Warm air leaves a robot's body through slots in its back. Rain blown into them must not reach the electronics inside.
- There are four slots, each 140 mm wide and 8 mm high, 18 mm apart. Datum: the lower edge of the lowest slot; the top edge of the highest is 62 mm above.
- The wall is 4 mm ABS, curved both ways, and leans inward by about 17° towards the top. No screws may show outside.
- Aerials stand about 60 mm inside the wall.
- Two 80 mm fans drive the air, which must not be throttled below about nine tenths of the slots' area.
- Water that gets in must run out again by itself.
- -20 to 50 °C. 60 a year.

Air can climb over a rim and driven rain mostly can't, so the part is a pocket behind the slots, open at the top. Its rim stands 84 mm above the datum, 22 mm over the highest slot. Its floor is level with the lower edge of the lowest slot, so water runs straight out.

The pocket is 150 mm wide inside, 5 mm more than the slots at each end. At the rim it is about 28 mm deep, which gives some 4,000 mm² for air against 4,400 in the slots. Its inner wall leans with the body's, and stays well clear of the aerials.

The edges must follow a doubly curved wall to seal. Printing in PA12 gives that fit without a tool, which suits 60 a year. The walls are 3 mm thick, and the edges are bonded to the ABS, so nothing shows outside.

CAD program (CadQuery, mm):

```python
"""Vent baffle. A pocket behind the vents, open above: air leaves over its rim, and rain runs out of the lowest slot.
Drawn at its place in the robot: z is the height above the ground, y points to the back, and the lower edge of the lowest slot lies at z = 946."""

import math
import cadquery as cq

WALL = 4
BOND = 0.1
TORSO_ROWS = (
    (785, 233, -229, 384, 2.9, 0.23, 80), (816, 228, -211, 376, 2.9, 0.22, 80), (880, 219, -174, 359, 3.1, 0.2, 80),
    (960, 206, -132, 336, 3.2, 0.17, 80), (1020, 195, -106, 318, 3.2, 0.14, 80), (1100, 180, -78, 292, 3, 0.13, 80),
    (1158, 167, -61, 270, 2.8, 0.13, 80), (1182, 159, -53, 258, 2.7, 0.12, 80), (1195, 144, -43, 238, 2.6, 0.1, 80),
    (1200, 112, -22, 198, 2.3, 0.05, 80), (1205, 52, 28, 132, 2, 0, 80), (1208, 12, 68, 92, 2, 0, 80))
VENT_Z = 950
VENT_W = 140
VENT_H = 8


def polar(radius, degrees):
    return radius * math.cos(math.radians(degrees)), radius * math.sin(math.radians(degrees))


def eased(rows, count):
    """Rows at even steps, on curves that pass through the given ones and never overshoot them."""
    steps = [math.hypot(b[0] - a[0], max(abs(v - u) for u, v in zip(a[1:4], b[1:4]))) ** 0.6 for a, b in zip(rows, rows[1:])]
    rates = [[(v - u) / h for u, v in zip(a, b)] for a, b, h in zip(rows, rows[1:], steps)]
    slopes = [rates[0], *([2 * p * q / (p + q) if p * q > 0 else 0 for p, q in zip(a, b)] for a, b in zip(rates, rates[1:])), rates[-1]]
    out = []
    for i in range(count):
        s, k = i * sum(steps) / (count - 1), 0
        while k < len(steps) - 1 and s > steps[k]:
            s, k = s - steps[k], k + 1
        t, h = s / steps[k], steps[k]
        out.append([(1 + 2 * t) * (1 - t) ** 2 * a + t * (1 - t) ** 2 * h * p + t * t * (3 - 2 * t) * b + t * t * (t - 1) * h * q
                    for a, b, p, q in zip(rows[k], rows[k + 1], slopes[k], slopes[k + 1])])
    return out


def ring(z, half, front, back, full, taper, widest, count=40):
    """Points round one row, from the back. Fullness 2 is an ellipse, 8 nearly a rectangle."""
    points, middle = [], (front + back) / 2
    for k in range(count):
        c, s = polar(1, 360 * k / count)
        r = (abs(s) ** full + abs(c) ** full) ** (-1 / full)
        u, v = -r * s, r * c
        points.append(cq.Vector(half * u * (1 - taper * v * v), middle + v * (back - middle) + (widest - middle) * (1 - v * v), z))
    return points


def heading(loop, k):
    n = len(loop)
    return (loop[(k + 1) % n] - loop[k - 1]) * 8 - (loop[(k + 2) % n] - loop[k - 2])


def closed_spline(points):
    edge = cq.Edge.makeSpline(points, periodic=True, parameters=list(range(len(points) + 1)))
    return cq.Wire.assembleEdges([edge])


def skin(rows, inset=0.0, lid=False):
    """The smooth solid through the rows; with inset, the one that lies so far inside it. lid: the top is part of the skin."""
    count = 2 * len(rows) + 6
    net, wires = [ring(*row) for row in eased(rows, count)], []
    for i, loop in enumerate(net):
        points, up = [], (loop[0] - loop[len(loop) // 2]).cross(loop[len(loop) // 4] - loop[0]).normalized()
        for k, p in enumerate(loop):
            out = heading(loop, k).cross(net[min(i + 1, count - 1)][k] - net[max(i - 1, 0)][k]).normalized()
            if lid and i == count - 1:
                out = (out + up) * (1 / (1 + out.dot(up)))
            elif i in (0, count - 1):
                flat = heading(loop, k).cross(up).normalized()
                out = flat * (1 / flat.dot(out))
            points.append(p - out * inset)
        wires.append(closed_spline(points))
    return cq.Solid.makeLoft(wires)


def torso(inset=0.0):
    return skin(TORSO_ROWS, inset, True)


sill = VENT_Z - VENT_H / 2


def block(wall):
    return (
        cq.Workplane("YZ")
        .polyline([(308 + wall, sill - 3 + wall), (360, sill - 3 + wall), (360, sill + 84), (280 + wall, sill + 84)])
        .close()
        .extrude(VENT_W / 2 + 8 - wall, both=True)
    )


baffle = block(0).cut(block(3)).intersect(cq.Workplane(obj=torso(WALL + BOND)))

result = baffle
```
